Under a robot's front edge hang two ball castors that touch the floor only when it tips forward. This part sets the height of one.

- Above: a flat deck 3.42 mm thick, underside 96.5 mm from the floor, with a 5.5 mm hole for an M5 × 12 screw.
- Below: a castor with an M5 stem 8 mm long; from its seat to the bottom of its 22 mm ball is 29 mm.
- The castor stands 83 mm ahead of the wheel axle; wheel radius is 75 mm.
- The ball must land before the robot has tipped 40°, and hang at least 40 mm above the floor in normal running.
- Load on landing: 170 N on one ball, up to 40° off the part's axis.
- Dry indoor floors. Twenty a year.

Clearance sets the longest part: 96.5 − 29 − 40 = 27.5 mm. The tipping angle sets the shortest. At 22 mm the ball hangs 45.5 mm above the floor and lands at 36°, inside both limits. At 12 mm it would land at 44°, too late.

One M5 thread right through takes the deck screw from above and the castor's stem from below. The screw enters 8.6 mm and the stem 8 mm, so 5.4 mm remains between their ends.

The sideways part of the load, 170 × sin 40° = 109 N, acts at the ball's centre, 40 mm below the deck. That is 4.4 N m. A diameter of 15.875 mm gives a broad seat against rocking and a stress of 4,400 / 389 mm³ = 11 MPa. Aluminium 6061-T6 bar is ample: sawn, drilled, faced and tapped, with 0.5 mm chamfers on the outer edges.

The part in CadQuery (millimetres):

```python
"""Ball castor spacer."""

import cadquery as cq

LEAD_IN = 0.5
BALL_SPACER_D, BALL_SPACER_L = 15.875, 22

spacer = (
    cq.Workplane("XY")
    .circle(BALL_SPACER_D / 2)
    .extrude(BALL_SPACER_L)
    .faces("<Z or >Z")
    .edges()
    .chamfer(LEAD_IN)
    .faces(">Z")
    .workplane()
    .hole(5)  # M5 through
)

result = spacer
```
